This is the lower of two plates that hold a quadcopter's arms; 120 a year. Positions are from the body's centre, X along the skids.

- Arm roots: on each diagonal, 50 mm wide, radius 185 to 255; M4 at radii 190, 220 and 250, 20 mm either side.
- Four 1.5 mm walls, centred 174.25 out; 20 mm tabs at −100, 0, 100.
- Standoffs and leg sockets: M3 at X ±68, ±102 with Y ±111, ±145. End standoffs: (±162, ±50).
- Controller tray: M3 at (±38, ±38).
- Battery box below, 1.5 mm panels: 20 mm tabs at (±74, ±101.25) and (140.75, ±50). M3 at Y −96.5, X −137.5, −119, −44, 30, 105; at Y 96.5, X −105, −30, 44, 119.
- Lead grommets: 20 mm holes at (−110, ±36).

Each root pushes or pulls with 1.6 kN in the plate's plane; 190 N hangs below. Keep it light.

The largest forces run in the plate's own plane, so a flat sheet suits them. I route it from 2 mm carbon-epoxy plate, which needs no tooling beyond a program. Six M4 screws share 1.6 kN, about 270 N each, and 270 / (4 × 2) = 34 MPa of bearing pressure is low.

The outline is a 356 mm square with a 50 mm wide tongue under each root, out to radius 255. Corners of 5 mm radius lead the tongues into the square.

The tab slots are 0.2 mm larger than the tabs. Their corners are relieved sideways, so each tab bears on flat ends and keys the panels against racking.

The middle carries little besides the tray, so it is opened by a 56 mm square window and four ports of 36 × 80 mm. They save about 45 g. Their 8 mm corners avoid sharp notches, and bands remain for the tray's screws.

The model, in CadQuery:

```python
"""Lower plate."""

from math import cos, hypot, radians, sin, sqrt
import cadquery as cq

PLATE_T, PANEL_T = 2, 1.5
M3_FREE, M4_FREE = 3.2, 4.2
TAB_L, TAB_PLAY, TAB_RELIEF = 20, 0.2, 1.7  # the tabs key the plates together against racking
TAB_SLOT_W = PANEL_T + TAB_PLAY
LEG_X, LEG_Y = 85, 134  # where a strut's axis meets the underside of the body
LEG_PATTERN = 34
LEG_PATTERN_Y = -6
BODY_HALF = 178
WALL_OUT = 175
WALL_TABS = (-100, 0, 100)
END_STANDOFF = (162, 50)
DECK_WINDOW, DECK_PORT_L, DECK_PORT_W, DECK_PORT_OUT, WINDOW_R = 56, 80, 36, 68, 8
GROMMET_D, GROMMET_X, GROMMET_Y = 20, -110, 36
TRAY_PATTERN = 76
JOINT_R = 288
ROOT_L, ROOT_W, NECK_L = 70, 50, 33
ROOT_PITCH = 30
ROOT_ROWS = 40
BOX_X, BOX_Y = 144, 102
BACK_X = 140
BACK_TABS = (-50, 50)
SIDE_TABS = (-74, 74)
BLOCK_AT = (-112, -37, 37, 112)
BLOCK_W = 8
BLOCK_STAGGER = 7
DOOR_POST_W = 8  # stiffens the edge that carries the keepers
KEEPER_HOLE = 8
DOOR_FACE = -BOX_X - PANEL_T
KEEPER_X = DOOR_FACE + KEEPER_HOLE


def grid(xs, ys):
    return [(x, y) for x in xs for y in ys]


def pair(pitch, middle=0):
    return (middle - pitch / 2, middle + pitch / 2)


def turned(points, turns):
    """The points, repeated at each of the turns about the origin."""
    return [
        (x * cos(radians(a)) - y * sin(radians(a)), x * sin(radians(a)) + y * cos(radians(a)))
        for a in turns
        for x, y in points
    ]


HALVES = (0, 180)
QUARTERS = (0, 90, 180, 270)
DIAGONALS = (45, 135, 225, 315)
ROOT_SCREWS = grid([JOINT_R - NECK_L - ROOT_L / 2 + k * ROOT_PITCH for k in (-1, 0, 1)], pair(ROOT_ROWS))
LEG_SCREWS = grid(pair(LEG_PATTERN), pair(LEG_PATTERN, LEG_PATTERN_Y))
ROOT_HOLES = turned(ROOT_SCREWS, DIAGONALS)
LEG_HOLES = turned([(leg + x, LEG_Y + y) for leg in (-LEG_X, LEG_X) for x, y in LEG_SCREWS], HALVES)
END_HOLES = grid(pair(2 * END_STANDOFF[0]), pair(2 * END_STANDOFF[1]))
TRAY_HOLES = grid(pair(TRAY_PATTERN), pair(TRAY_PATTERN))
GROMMET_HOLES = [(GROMMET_X, y) for y in pair(2 * GROMMET_Y)]
BLOCK_HOLES = turned([(x - BLOCK_STAGGER, PANEL_T - BOX_Y + BLOCK_W / 2) for x in BLOCK_AT], HALVES)
DOOR_POST = (KEEPER_X, PANEL_T - BOX_Y + DOOR_POST_W / 2)


def tab_slots(points):
    """Their corners are relieved sideways, so that the tab bears on flat ends."""
    x, y, r = (TAB_L + TAB_PLAY) / 2, TAB_SLOT_W / 2, TAB_RELIEF / 2
    slot = (
        cq.Workplane("XY")
        .moveTo(-x, -y)
        .threePointArc((-x + r, -y - r), (-x + 2 * r, -y))
        .lineTo(x - 2 * r, -y)
        .threePointArc((x - r, -y - r), (x, -y))
        .lineTo(x, y)
        .threePointArc((x - r, y + r), (x - 2 * r, y))
        .lineTo(-x + 2 * r, y)
        .threePointArc((-x + r, y + r), (-x, y))
        .close()
        .extrude(PLATE_T)
        .val()
    )
    return cq.Workplane("XY").pushPoints(points).eachpoint(lambda loc: slot.moved(loc))


def window(width, length):
    return (
        cq.Workplane("XY")
        .box(width, length, PLATE_T, centered=(True, True, False))
        .edges("|Z")
        .fillet(WINDOW_R)
    )


def body_outline():
    """A square with a tongue at each root block."""
    tip = JOINT_R - NECK_L
    foot = BODY_HALF * sqrt(2) - ROOT_W / 2
    tongue = [(foot, -ROOT_W / 2), (tip, -ROOT_W / 2), (tip, ROOT_W / 2), (foot, ROOT_W / 2)]
    middle = (foot + tip) / 2
    return (
        cq.Workplane("XY")
        .polyline(turned(tongue, DIAGONALS))
        .close()
        .extrude(PLATE_T)
        .edges("|Z")
        .filter(lambda e: hypot(e.Center().x, e.Center().y) > middle)
        .fillet(2)
        .edges("|Z")
        .filter(lambda e: hypot(e.Center().x, e.Center().y) < middle)
        .fillet(5)
    )


plate = body_outline()

# slots for the walls' tabs, and the ports around the window
wall_slots = tab_slots([(x, WALL_OUT - PANEL_T / 2) for x in WALL_TABS])
port = window(DECK_PORT_W, DECK_PORT_L).translate((DECK_PORT_OUT, 0, 0))
for turn in QUARTERS:
    plate = plate.cut(wall_slots.rotate((0, 0, 0), (0, 0, 1), turn))
    plate = plate.cut(port.rotate((0, 0, 0), (0, 0, 1), turn))
plate = plate.cut(window(DECK_WINDOW, DECK_WINDOW))

# the slots for the tabs of the box's sides and back
side_slots = tab_slots(grid(SIDE_TABS, pair(2 * BOX_Y - PANEL_T)))
back_slots = tab_slots([(y, -BACK_X - PANEL_T / 2) for y in BACK_TABS]).rotate((0, 0, 0), (0, 0, 1), 90)
plate = plate.cut(side_slots).cut(back_slots)

result = (
    plate
    .pushPoints(ROOT_HOLES)
    .circle(M4_FREE / 2)
    .cutBlind(PLATE_T)
    .pushPoints(LEG_HOLES + END_HOLES + BLOCK_HOLES + [DOOR_POST] + TRAY_HOLES)
    .circle(M3_FREE / 2)
    .cutBlind(PLATE_T)
    .pushPoints(GROMMET_HOLES)
    .circle(GROMMET_D / 2)
    .cutBlind(PLATE_T)
)
```
